- Holds a fold mirror in a reader's optical head, and carries the layers above it, about 3 kg.
- Datum: the light's vertical axis and the base plate's surface; x right, y back, mm.
- Light comes from above and leaves to the left at z = 16.5, in a beam under 11 across.
- Mirror module: x = -10 to 12, y = -10 to 23, 21 high, seated at z = 5.5. One M3 screw goes down at (0, 17).
- The next layer lies on top at z = 36. Long M4 screws pass through at x = -16.5 and 17.5, y = ±45. Two 6 mm dowels pass at (17.5, ±33): the front one round, the rear one a diamond pin, relieved toward the front one.
- A turning disc comes to x = -28.
- A blower sits against the right face at x = 23; one M3 screw enters there at y = -64.5, z = 16.
- Stray light must not spread.
- 200 a year.

The block is both a spacer of exact height and a light-tight chamber, so it is milled from solid aluminium, 44 x 128 x 36 mm, and anodised black.

A pocket open to the top takes the mirror module. It is 22.2 mm wide for a 22 mm module, which squares the mirror by its sides. Lengthwise it is 49 mm for 33 mm, so the cutter's 7 mm corner radii stay clear of the module. The floor is 5.5 mm thick and carries the M3 thread. Light leaves through one 11 mm port in the left wall; the layer above shuts the pocket.

The left face stops at x = -21, 7 mm from the disc. The front runs to y = -70, far enough to hold the blower's thread. Dowel holes are reamed to 6.03 mm and masked, so the block slides on the pins and they set its place. The M4 holes have clearance and only clamp.

The model, in OpenSCAD:

```openscad
// Optics block, drawn in the whole reader's coordinates: the brief's datum (light axis, base plate's surface) lies at (23, -120, 260).

$fn = 96;

PIN_SLIP = 6.03;
HEAD_TOP = 260;
BEAM_Y = -120;
EXCITE_X = 23;
SEAT_Z = 265.5;
MIRROR_H = 11;
MODULE_BOLT = 17;
SIDE_PORT = 11;
GUIDE_LOW = 296;
STACK_BOLTS = grid(23.5, BEAM_Y, [-1, 1] * 34, [-1, 1] * 90);
STACK_PINS = grid(40.5, BEAM_Y, [0], [-1, 1] * 66);
FACE_Y = -190;
BLOWER = [46, -168, 300];
BLOWER_EAR = [-16.5, -24];
PITCH_M3 = 0.5;
CLEAR_M4 = 4.5;
eps = 0.01;

function grid(x, y, dx, dy) = [for (i = dx, j = dy) [x + i / 2, y + j / 2]];

// A block between limits, its upright edges rounded by r.
module slab(x0, x1, y0, y1, z0, z1, r) {
    translate([x0, y0, z0])
        linear_extrude(z1 - z0)
            translate([r, r])
                offset(r = r)
                    square([x1 - x0 - 2 * r, y1 - y0 - 2 * r]);
}

// A cylinder that runs in from the origin, against the z axis.
module rod(d, length) {
    translate([0, 0, -length])
        cylinder(d = d, h = length + eps);
}

// A blind hole that ends in the drill's point.
module drilled(d, depth) {
    rotate_extrude()
        polygon([[0, -depth - 0.3 * d], [d / 2, -depth], [d / 2, eps], [0, eps]]);
}

// A blind thread, drilled three pitches deeper.
module tapped(d, pitch, depth) {
    rod(d, depth);
    drilled(d - pitch, depth + 3 * pitch);
}

difference() {
    slab(2, 46, FACE_Y, -62, HEAD_TOP, GUIDE_LOW, 1);

    // Module pocket
    slab(EXCITE_X - 10.1, EXCITE_X + 12.1, BEAM_Y - 18, BEAM_Y + 31, SEAT_Z, GUIDE_LOW + eps, 7);

    // Side port
    translate([2, BEAM_Y, SEAT_Z + MIRROR_H])
        rotate([0, -90, 0])
            rod(SIDE_PORT, 12);

    // Stack bolts
    for (p = STACK_BOLTS)
        translate([p.x, p.y, GUIDE_LOW])
            rod(CLEAR_M4, 40);

    // Module bolt
    translate([EXCITE_X, BEAM_Y + MODULE_BOLT, SEAT_Z])
        rod(3, 8);

    // Blower bolt
    translate(BLOWER)
        rotate([90, 0, 90])
            translate(BLOWER_EAR)
                tapped(3, PITCH_M3, 10);

    // Stack pins
    for (p = STACK_PINS)
        translate([p.x, p.y, GUIDE_LOW])
            rod(PIN_SLIP, 40);
}
```
